Twenty times a year we need the upper half of a clamp that keeps a 5 kg sonar from sliding or turning in its saddle. The sonar's body is a 101.6 mm cylinder. From its axis, the saddle's upper faces lie 0.5 mm below, 34 mm long, and have M4 threads 9 mm deep, 57 mm to either side. The whole head tilts by 80° in sea water, so nearly the full weight of 49 N can pull along the sonar, and the screws have to be reached from above with the sonar in place.

Friction alone has to hold 49 N. Two M4 screws at a modest 500 N each press the sonar with 1,000 N above and below; at a friction of 0.15 that holds 300 N.

The clamp is a half ring milled from 6061-T6 and hard anodised. It is 12.7 mm thick in the radial direction and 34 mm long, like the saddle's faces. It ends 0.5 mm above the axis, which leaves 1 mm between the halves, so they close on the sonar first.

The screws pass through the thickness of the ring itself, without ears that would snag. Each has a flat seat 12 mm above the axis, cut as a slot 9.5 mm wide that opens outward. A 7 mm screw head and its key go in from above, and 2.9 mm of wall remains between slot and sonar at the seat. An M4 × 20 then has 7.5 mm of thread in the saddle. The edges of both end faces are rounded to 2 mm.

The model, in CadQuery:

```python
"""Sonar clamp."""

import cadquery as cq

BEAM_R = 50.8
CLAMP_R = 63.5
CLAMP_W = 34
CLAMP_SCREW = 57
CLAMP_GAP = 0.5
CLAMP_SEAT = 12
CLAMP_SLOT = 9.525
CLAMP_EDGE = 2
CLEAR = {2: 2.4, 3: 3.4, 4: 4.5, 5: 5.5, 6: 6.6, 8: 9}
SIDES = (-1, 1)


def make_sonar_clamp():
    upper_half = cq.Workplane("XY", origin=(0, 0, CLAMP_GAP)).box(
        2 * CLAMP_W, 3 * CLAMP_R, 2 * CLAMP_R, centered=(True, True, False)
    )
    clamp = (
        cq.Workplane("YZ")
        .circle(CLAMP_R)
        .circle(BEAM_R)
        .extrude(CLAMP_W / 2, both=True)
        .intersect(upper_half)
        .faces("<X or >X")
        .edges()
        .fillet(CLAMP_EDGE)
    )
    screws = (
        cq.Workplane("XY")
        .pushPoints([(0, k * CLAMP_SCREW) for k in SIDES])
        .circle(CLEAR[4] / 2)
        .extrude(CLAMP_R)
    )
    seats = (
        cq.Workplane("XY", origin=(0, 0, CLAMP_SEAT))
        .pushPoints([(0, k * (CLAMP_SCREW + 5)) for k in SIDES])
        .slot2D(10 + CLAMP_SLOT, CLAMP_SLOT, 90)
        .extrude(CLAMP_R)
    )
    return clamp.cut(screws).cut(seats)


result = make_sonar_clamp()
```
